When a robot's waist overruns, this piece takes the blow and passes it to one of two urethane blocks. It rides under the turning part, opposite a fixed tooth, 1,500 a year.

Radii are from the waist axis, depths from the mouth of its channel, in mm.
- Channel: curved, mean radius 67.5, 25 wide, 15.2 deep.
- Blocks: one on each side. Their near ends are flat, parallel to the radii at ±30° and 21 mm inward of them.
- A cover plate, 4 thick, closes the mouth except for a curved slot 16.4 wide.
- Fixed tooth: radius 60 to 75, 9° wide, standing from 5 to 11 below the mouth on a flat ring.
- First contact must come at 171° of turn either way.
- The blow reaches 14 kN, and the piece then moves 15 mm along the channel.

Contact at 171° each way leaves 18° for both teeth, and the fixed one takes 9°. This tooth is therefore 9° wide too, with radial flanks that meet the other squarely.

It stands 10 mm out of the channel, through the cover's slot, and clears the ring by 1 mm. The teeth overlap by 5 mm, so the force acts about 7.5 mm from the root. On a root 15 × 10.6 mm, 14 kN makes 6 × 14,000 × 7.5 / (15 × 10.6²) = 375 MPa. Mild steel would yield, so I use 42CrMo4, quenched and tempered, which yields at about 650 MPa in this thickness.

The body is a piece of a ring, 15 thick in the 15.2 channel with 0.3 play at each side. Its ends are cut square to the blocks so that they press evenly, and the corners are rounded by 1 mm.

The blank is sawn from 30 mm plate and milled all over, to 25 high. Rolled 25 mm plate can be 1 mm too thick, and the tooth would then rub on the ring; a laser's edge at this depth can stray by half a millimetre, more than the play in the channel.

The model, in CadQuery:

```python
"""Stop slider, drawn tooth up; in the robot the tooth points down.

The waist axis is the z axis. z = 0 is the body's face deep in the channel, and the channel's mouth lies at z = 15.
"""

import math
import cadquery as cq

CENTRE = (0, 0)


def polar(radius, angle, at=CENTRE):
    return at[0] + radius * math.cos(math.radians(angle)), at[1] + radius * math.sin(math.radians(angle))


STOP_R = 67.5
DOG_X0, DOG_X1, DOG_FLANK = 60, 75, 4.5
CHANNEL_WIDE = 25
SLIDER_HEAD, SLIDER_TOOTH, SLIDER_PLAY = 15, 10, 0.3
J1_BUFFER_LONG, J1_BUFFER_TURN = 42, 30


def slider_blank():
    """A piece of a ring, with an end square to each buffer."""
    half = CHANNEL_WIDE / 2 - SLIDER_PLAY
    inner, outer = STOP_R - half, STOP_R + half
    foot = polar(J1_BUFFER_LONG / 2, J1_BUFFER_TURN - 90)
    (x0, y0), (x1, y1) = [polar(math.sqrt(r**2 - (J1_BUFFER_LONG / 2) ** 2), J1_BUFFER_TURN, foot) for r in (inner, outer)]
    return (
        cq.Workplane("XY")
        .moveTo(x0, -y0)
        .lineTo(x1, -y1)
        .threePointArc((outer, 0), (x1, y1))
        .lineTo(x0, y0)
        .threePointArc((inner, 0), (x0, -y0))
        .close()
        .extrude(SLIDER_HEAD)
        .edges("|Z")
        .fillet(1)
    )


slope = math.tan(math.radians(DOG_FLANK))
tooth = (
    cq.Workplane("XY", origin=(0, 0, SLIDER_HEAD))
    .polyline([(DOG_X0, -DOG_X0 * slope), (DOG_X1, -DOG_X1 * slope), (DOG_X1, DOG_X1 * slope), (DOG_X0, DOG_X0 * slope)])
    .close()
    .extrude(SLIDER_TOOTH)
)
slider = slider_blank().union(tooth)

result = slider
```
